A gripper's palm is a sandwich: two plates, 44 mm apart, with two servos side by side between them. The upper servo horn moves the fingers; the lower one winds a wire.

Datum: middle of the rear edge, each plate seen from outside; x right, y forward, in mm.

- Horn, 26 across, at (-18, 55) in either plate.
- Servo cases: M2.5 screws at (±4.5, 15) and (±31.5, 15).
- Rear bar between the plates: M3 screws at (±24, 4).
- Finger pivots, held by M3 screws from outside: (±44, 55) in both, and (18, 55) in the upper one. Up to 400 N sideways.
- Wire guide outside the lower plate: M3 screws from inside at (2.6, 43.9) and (-30.3, 35.1). A servo lies flat against that face.
- Four plates a year.

Seen from outside, both plates have their horn in the same place. So I draw one plate with every hole that either needs, and turn the lower one over. The few idle holes cost nothing, and there is one spare to keep.

It is laser-cut from 3 mm 6061; the small holes are drilled, tapped and countersunk in a jig. The pivots screw straight into the plate. At 400 N a thread's hole is pressed with 400 / (3 × 3) = 44 MPa, well under the yield of about 240.

The wire guide's screws are countersunk on the inner face, since the servo lies flat on it. The horn passes through a 26.5 mm hole.

The outline is 72 mm wide at the rear and grows to 100 mm only beside the outer pivots, which leaves 6 mm from their centres to the edge. It then tapers to the front, 72 mm from the rear edge.

CAD program (CadQuery, mm):

```python
"""Palm plate. The upper one passes the grip servo's horn; the lower one, turned over, that of the reel."""

import math

import cadquery as cq


def grid(width, height, x=0, y=0):
    """The corners of a rectangle about (x, y); two points if it has no width or no height."""
    return sorted({(x + i * width / 2, y + j * height / 2) for i in (-1, 1) for j in (-1, 1)})


CLEAR = {2: 2.4, 2.5: 2.9, 3: 3.4, 4: 4.5, 5: 5.5, 6: 6.6}
COUNTERSINK = 2.24  # ISO 10642 head, in diameters
GRIP_SERVO = ((33.5, 58.5, 44), 13.75, 26)
GRIP_HOLES = grid(27, 0, y=-40)
PALM_ROOT, PALM_ROOT_HOLES, PALM_T, PALM_W, PALM_L = (64, 8, GRIP_SERVO[0][2]), grid(48, 0, y=4), 3, 100, 72
HAND_MODULE = 1
HAND_TEETH = 36
PIVOT_Y = 55
CRANK_X = HAND_MODULE * HAND_TEETH / 2
LINK_STEP = 26
REEL_ANGLE = 15
SHEATH_STOP_HOLES = grid(34, 0, y=-16)


def shifted(points, x=0, y=0):
    return [(u + x, v + y) for u, v in points]


PALM_TAPPED_HOLES = [(CRANK_X, PIVOT_Y)] + grid(2 * (CRANK_X + LINK_STEP), 0, y=PIVOT_Y)  # for the pivots
PALM_SERVO_HOLES = [p for s in (1, -1) for p in shifted(GRIP_HOLES, s * CRANK_X, PIVOT_Y)]

half = [
    (PALM_ROOT[0] / 2 + 4, 0),
    (PALM_ROOT[0] / 2 + 4, 29),
    (PALM_W / 2, PIVOT_Y - 8),
    (PALM_W / 2, PIVOT_Y + 6),
    (PALM_ROOT[0] / 2, PALM_L),
]

plate = (
    cq.Workplane("XY")
    .polyline(half + [(-x, y) for x, y in half[::-1]])
    .close()
    .extrude(PALM_T)
    .edges("|Z")
    .fillet(3)
)

plate = (
    plate.faces(">Z")
    .workplane(origin=(0, 0, 0))
    .pushPoints([(-CRANK_X, PIVOT_Y)])
    .hole(GRIP_SERVO[2] + 0.5)
    .pushPoints(PALM_ROOT_HOLES)
    .hole(CLEAR[3])
    .pushPoints(PALM_SERVO_HOLES)
    .hole(CLEAR[2.5])
    .pushPoints(PALM_TAPPED_HOLES)
    .hole(3)
)

# The stop screws go up from the underside, where the local y axis is reversed
angle = math.radians(REEL_ANGLE)
underside = cq.Plane(
    origin=(-CRANK_X, PIVOT_Y, 0),
    xDir=(math.cos(angle), math.sin(angle), 0),
    normal=(0, 0, -1),
)
result = (
    plate.copyWorkplane(cq.Workplane(underside))
    .pushPoints([(x, -y) for x, y in SHEATH_STOP_HOLES])
    .cskHole(CLEAR[3], COUNTERSINK * 3, 90)
)
```
